On a milling machine's tilting table, a pointer turns with the body and shows its angle on a fixed scale, to 2° or finer. It sits on the body's flat front face, where an M3 thread for a screw with a 7 mm washer lies 46 mm from the hinge pin; the scale curves round the pin with its outside at 37.3 mm radius, except for its first 5°, which run straight on the tangent to that curve, and its marks, 0.65 mm apart for each degree, start 2 mm out from the body's face and are at least 3.5 mm long. The user must be able to set it to zero, chips and cutting oil fall on it, and 1,500 a year are needed.

The pointer has to reach inward from its screw and then out over the marks without touching the scale. One piece of 0.8 mm stainless sheet does this with a single bend: it is laser-cut, needs no paint in the oil, and is bent to an inside radius equal to its thickness. The upturned tip stands 8 mm from the screw, at 38 mm from the pin, which leaves 0.4 to 0.7 mm to the scale. It ends 3.5 mm from the body's face and so covers 1.5 mm of each mark, leaving the rest in view. The tongue is 4 mm wide at the bend, and the tip narrows to 0.4 mm, less than the 0.65 mm between marks, so single degrees can be told apart. A round pad 10 mm across supports the whole washer. With only one screw, the pointer can be swung about it to set zero before tightening.

CAD program (CadQuery, mm):

```python
"""Pointer. The origin is under its screw; the tip is bent up, and ends over the near ends of the ticks."""

import math
import cadquery as cq

SHEET_T = 0.8
SMALL_HOLE = 3.4
POINTER_D, POINTER_L, POINTER_W, POINTER_TIP, POINTER_OUT, POINTER_TANGENT = 10, 8, 4, 0.4, 3.5, 121


def polar(radius, angle):
    return radius * math.cos(math.radians(angle)), radius * math.sin(math.radians(angle))


bend = 2 * SHEET_T - POINTER_L
pointer = (
    cq.Workplane("XY")
    .moveTo(bend, -POINTER_W / 2)
    .lineTo(*polar(POINTER_D / 2, -POINTER_TANGENT))
    .threePointArc((POINTER_D / 2, 0), polar(POINTER_D / 2, POINTER_TANGENT))
    .lineTo(bend, POINTER_W / 2)
    .close()
    .moveTo(0, 0)
    .circle(SMALL_HOLE / 2)
    .extrude(SHEET_T)
)
root = (
    cq.Workplane("YZ", origin=(bend, 0, 0))
    .moveTo(0, SHEET_T / 2)
    .rect(POINTER_W, SHEET_T)
    .revolve(90, (0, 2 * SHEET_T), (1, 2 * SHEET_T))
)
tip = (
    cq.Workplane("YZ", origin=(-POINTER_L, 0, 0))
    .polyline([(-POINTER_W / 2, 2 * SHEET_T), (POINTER_W / 2, 2 * SHEET_T),
               (POINTER_TIP / 2, POINTER_OUT), (-POINTER_TIP / 2, POINTER_OUT)])
    .close()
    .extrude(SHEET_T)
)

result = pointer.union(root).union(tip)
```
